This cover sits over the blades of a robot lawn mower and moves with the cutting deck. Datum: cutter axis and the blades' plane.
- Blades sweep radius 120; their hub reaches z 19, and is 16 mm wide above z 12.
- Motor cup: flat floor on z 26, with a 27 mm spigot 6 mm long below it; four M4 screws from below on radius 19.5, at 45° to x, with sealing washers 11 × 2 mm under their heads. Two screw heads, 5.7 mm wide and 1.65 high, stand out of the floor at x ±19.5. The joint must be watertight, with an O-ring 27 × 1.5.
- A rubber sleeve with a cuff 83.4 mm inside and 8 mm high closes onto the upper side; a garter spring clamps the cuff.
- The hull leaves 141 mm behind the axis.
- The deck weighs 18 N and floats upward: a bump in the lawn must lift it as the mower drives on.
- Stones, wet clippings and hose water. 30,000 a year.

The cover has to catch what the blades throw and also lift the deck over bumps. I mould it in PP-GF30, which is tough, and wet grass doesn't swell it.

The top is 3.5 mm thick and leaves 3.5 mm over the hub. The skirt's inside radius is 124 mm, 4 mm outside the blades, and it reaches 1 mm below them. Its foot runs outward into a ramp, 8 mm high at 45°, to radius 134. With a friction of 0.3, pushing the 18 N deck up that slope takes about 33 N of drive. The ramp forms a gutter behind it, so eight 3 mm holes drain it.

On top, a collar of 84 mm stretches the sleeve's cuff slightly. The centre hole has a step whose wall squeezes the O-ring against the cup's spigot, from 1.5 to 1.2 mm. The four M4 holes lie outside the ring, so the sealing washers must keep the water out there. Washers and heads reach down to z 18.3, beside the hub and 6 mm clear of it. Two shallow pockets take the screw heads, and they also set the cover's angle, so the four M4 holes line up.

CAD program (OpenSCAD, mm):

```openscad
// Deck shield. Its skirt ends in a ramp that rides up on a bump; holes drain the gutter behind it. The cup screws' heads clock it.

$fn = 96;
eps = 0.01;

THICK_WALL = 3.5;
SHIELD_R = 127;
SHIELD_TOP = 26;
SHIELD_FOOT = -1;
SHIELD_RAMP = 8;
SHIELD_DRAINS = 8;
CUTTER_SCREW_R = 19.5;
COLLAR_R = 42;
COLLAR_H = 8;
CUP_SPIGOT = 27;
CUP_RING = 1.5;

function polar(r, angle) = [r * cos(angle), r * sin(angle)];

function unit(v) = v / norm(v);

// The points of a corner p = [x, y, radius], between its neighbours; without a radius it stays sharp.
function corner(before, p, after, steps = 16) =
    len(p) < 3 ? [p] :
    let (
        a = unit([p.x - before.x, p.y - before.y]),
        b = unit([after.x - p.x, after.y - p.y]),
        turn = atan2(cross(a, b), a * b),
        r = p[2],
        side = sign(turn),
        heading = atan2(a.y, a.x),
        centre = [p.x, p.y] - a * r * tan(abs(turn) / 2) + side * r * [-a.y, a.x]
    )
    [for (i = [0 : steps])
        let (t = heading + turn * i / steps)
        centre + side * r * [sin(t), -cos(t)]];

// Half a round piece's section, as rows [radius, z, corner radius].
module section(profile) {
    n = len(profile);
    polygon([for (k = [0 : n - 1])
        each corner(profile[(k + n - 1) % n], profile[k], profile[(k + 1) % n])]);
}

module rod(d, a, b) {
    translate([0, 0, a]) cylinder(d = d, h = b - a);
}

// Copies of a round feature at those points.
module at(points) {
    for (p = points) translate(p) children();
}

CUTTER_SCREWS = [for (a = [45 : 90 : 315]) polar(CUTTER_SCREW_R, a)];
CUP_SCREWS = [[-CUTTER_SCREW_R, 0], [CUTTER_SCREW_R, 0]];

top = SHIELD_TOP;
under = SHIELD_TOP - THICK_WALL;
foot = SHIELD_FOOT;
r = SHIELD_R;
hole = CUP_SPIGOT / 2 + 0.25;
gland = CUP_SPIGOT / 2 + 0.8 * CUP_RING;
lip = r + SHIELD_RAMP - 1;

module shield() {
    difference() {
        rotate_extrude($fn = 360)
            section([
                [hole, under], [101, under, 8], [r - 3.3, 10, 5], [r - 3, foot], [r - 1, foot],
                [lip, foot + SHIELD_RAMP], [lip - 0.1, foot + SHIELD_RAMP + 1.5],
                [lip - 2, foot + SHIELD_RAMP + 1.5], [r - 0.15, foot + 4.5], [r - 0.35, 11.8, 8],
                [101.8, top, 11], [COLLAR_R + 0.1, top],
                [COLLAR_R - 0.1, top + COLLAR_H - 1], [COLLAR_R - 0.8, top + COLLAR_H],
                [COLLAR_R - 2, top + COLLAR_H], [COLLAR_R - 2.2, top], [gland + 0.3, top],
                [gland, top - 0.3], [gland, top - 2.2], [hole, top - 2.2]
            ]);
        at(CUTTER_SCREWS) rod(4.5, under - eps, top + eps);
        at(CUP_SCREWS) rod(6.1, top - 1.9, top + eps);
        at([for (k = [0 : SHIELD_DRAINS - 1]) polar(r + 1.7, 360 * (k + 0.5) / SHIELD_DRAINS)])
            rod(3, foot, foot + SHIELD_RAMP);
    }
}

shield();
```
